Behind the load bay, an aircraft body tapers toward its tail boom. It is made of two 1 mm plastic half-shells joined on the centre plane. Design the inner support for that joint; each shell edge wants at least 2.5 mm of glue width.

Measure x forward from the hub axis and z up from the ground. The outer skin at the joint has belly and crown at z = 6 and 291 (x = -158), 15 and 277 (-188), 51 and 258 (-225), 94 and 238 (-265). Both slope 3° toward the joint.

In front is the bay's end wall, x = -132 to -129, with a 6.2 mm wide slot at the belly only. The boom's plug fills the cone from x = -270 backward. The skin is cut away above z = 276 for a roof sheet, underside at that height, with a hatch whose rear edge is at x = -170; keep the hatch clear.

Handling loads, damp air, 30 a year.

Belly and crown both need backing here, but only the belly end has a slot to sit in. I therefore join the two runs with an upright at the back, which makes a C open toward the bay. The upright carries the crown run, which would otherwise be a loose strip.

It is laser-cut from 6 mm plywood and varnished. That thickness gives each shell edge nearly 3 mm of glue land and slips into the 6.2 mm slot. The band is 8 mm deep all round and follows the skin 1.1 mm below its outer face, measured at the plywood's two faces, which leaves 0.1 mm for glue there. The skin's 3° slope adds up to 3 × tan 3° = 0.16 mm toward the joint, so the glue must fill 0.26 mm at the shells' edges.

The belly run starts at x = -129, so it passes right through the end wall. The upright's back edge is at x = -262, 8 mm short of the boom's plug. The crown run stops at x = -174, 4 mm behind the hatch's edge. Where the crown would rise above z = 276 the band is cut flat for the roof sheet.

CAD program (build123d, mm):

```python
"""Rear spine, drawn lying flat: x forward from the hub axis, y up from the ground, z through the plywood, with the joint at z = 3."""

import math
from functools import cache
from build123d import *

def sin(degrees):
    return math.sin(math.radians(degrees))


def cos(degrees):
    return math.cos(math.radians(degrees))


def tan(degrees):
    return math.tan(math.radians(degrees))


GLUE = 0.1
SKIN, SIDE, LEAN, RIM_Z, BAY = 1, 122, 6, 276, 132
DRAFT = 3  # the belly falls and the roof rises to the seam
MIDSHIP = (5, 300, SIDE, LEAN, 7, 10)
NOSE = [(BAY, *MIDSHIP), (162, 5, 289, 121, 6, 7, 22), (202, 5, 258, 119, 6, 8, 38), (260, 5, 243, 114, 6, 9, 54), (330, 6, 223, 103, 6, 14, 70),
        (390, 11, 192, 85, 6, 28, 82), (435, 22, 153, 60, 5, 55, 90), (458, 37, 120, 37, 3, 78, 92), (467, 54, 99, 20, 2, 90, 92), (470, 68, 84, 8, 1, 92, 92)]
REAR = [(-BAY, *MIDSHIP), (-158, 6, 291, 118, 6.5, 8, 11), (-188, 15, 277, 107, 8, 10, 12), (-225, 51, 258, 90, 9, 14, 14),
        (-265, 94, 238, 72, 8, 26, 24), (-305, 127, 214, 54, 6, 60, 44)]
PLY = 3
BIN = BAY - PLY
SPINE_T, SPINE_DEPTH, SPINE_END, SPINE_TIP = 6, 8, -262, -174  # the shells' edges are glued onto the spines, 3 wide each
TAIL_Z = 166


def even(rows, count, level=False):
    """Rows at even steps, on curves that pass through the given ones and never overshoot; level: they start parallel to the axis."""
    steps = [math.hypot(b[0] - a[0], max(abs(v - u) for u, v in zip(a[1:4], b[1:4]))) for a, b in zip(rows, rows[1:])]
    rates = [[(v - u) / h for u, v in zip(a, b)] for a, b, h in zip(rows, rows[1:], steps)]
    first = [rates[0][0], *(0 if level else r for r in rates[0][1:])]
    slopes = [first, *([2 * p * q / (p + q) if p * q > 0 else 0 for p, q in zip(a, b)] for a, b in zip(rates, rates[1:])), rates[-1]]
    out = []
    for i in range(count):
        s, k = i * sum(steps) / (count - 1), 0
        while k < len(steps) - 1 and s > steps[k]:
            s, k = s - steps[k], k + 1
        t, h = s / steps[k], steps[k]
        weights = ((1 + 2 * t) * (1 - t) ** 2, t * t * (3 - 2 * t), t * (1 - t) ** 2 * h, t * t * (t - 1) * h)
        out.append([sum(w * v for w, v in zip(weights, values)) for values in zip(rows[k], rows[k + 1], slopes[k], slopes[k + 1])])
    return out


def blend(start, corner, end, fullness=0.55):
    return Edge.make_bezier(start, start + (corner - start) * fullness, end + (corner - end) * fullness, end)


def cabin_outline(keel, crown, width, lean, chine, shoulder, inset=(0, 0, 0), past=None):
    """The cabin across: belly, chine, flat side, shoulder and roof. With past, only the left half, run on so far beyond the seam."""
    keel, crown, width = keel + inset[0], crown - inset[1], width - inset[2] / cos(lean)
    rise, slope, reach = tan(DRAFT), tan(lean), past or 0
    low, high = (width - keel * slope) / (1 + rise * slope), (width - crown * slope) / (1 - rise * slope)
    bottom, bilge = Vector(-reach, keel - reach * rise), Vector(low, keel + low * rise)
    top, eave = Vector(-reach, crown + reach * rise), Vector(high, crown - high * rise)
    side, less = eave - bilge, inset[2] * 0.8
    a = bilge + (bottom - bilge).normalized() * (low * chine / 100 - less)
    b = bilge + side.normalized() * (side.length * chine / 200 - less)
    c = eave - side.normalized() * (side.length * shoulder / 200 - less)
    d = eave + (top - eave).normalized() * (high * shoulder / 100 - less)
    half = [Edge.make_line(bottom, a), blend(a, bilge, b), Edge.make_line(b, c), blend(c, eave, d), Edge.make_line(d, top)]
    return Wire(half + ([e.mirror(Plane.YZ) for e in half[::-1]] if past is None else [Edge.make_line(top, bottom)]))


def cabin_sections(rows, depth, past=None, closed=False):
    """Sections at that depth under the skin; a closed end also draws back by the depth."""
    rows, wires = even(rows, 26, level=True), []
    for k, (x, *row) in enumerate(rows):
        a, b = rows[max(k - 1, 0)], rows[min(k + 1, len(rows) - 1)]
        waist = b[3] - a[3] - (tan(b[4]) - tan(a[4])) * (row[0] + row[1]) / 2
        slopes = [math.degrees(math.atan2(abs(change), abs(b[0] - a[0]))) * (k > 0) for change in (b[1] - a[1], b[2] - a[2], waist)]
        back = closed * sum(map(sin, slopes)) / 3
        wires.append(Plane.YZ.offset(x - depth * back) * cabin_outline(*row, [depth * (1 - back * sin(s)) / cos(s) for s in slopes], past))
    return wires


@cache
def half_cabin(depth=0, past=0):
    """The left half of the cabin as a solid: rear cone, straight bay and nose."""
    rear, nose = cabin_sections(REAR, depth, past), cabin_sections(NOSE, depth, past, closed=True)
    return Solid.extrude(Face(rear[0]), (2 * BAY, 0, 0)).fuse(Solid.make_loft(rear), Solid.make_loft(nose))


def spine_ring(start, end):
    """A band inside the seam, all round the cabin's side view between two stations."""
    view = Plane.XZ.to_local_coords(section(half_cabin(SKIN + GLUE), Plane.ZX.offset(SPINE_T / 2)).face().translate((0, -SPINE_T / 2, 0)))
    with BuildSketch() as sketch:
        with Locations(((start + end) / 2, RIM_Z / 2)):
            Rectangle(end - start, RIM_Z)
        add(view, mode=Mode.INTERSECT)
        offset(amount=-SPINE_DEPTH, mode=Mode.SUBTRACT)
    return sketch.sketch


ring = spine_ring(SPINE_END, 2 * SPINE_DEPTH - BIN)
with BuildPart() as part:
    with BuildSketch():
        add(ring)
        split(bisect_by=Plane.YZ.offset(-BIN), keep=Keep.BOTTOM)
        with Locations((SPINE_TIP, TAIL_Z)):
            Rectangle(BAY, BAY, align=Align.MIN, mode=Mode.SUBTRACT)
    extrude(amount=SPINE_T)

result = part.part
```
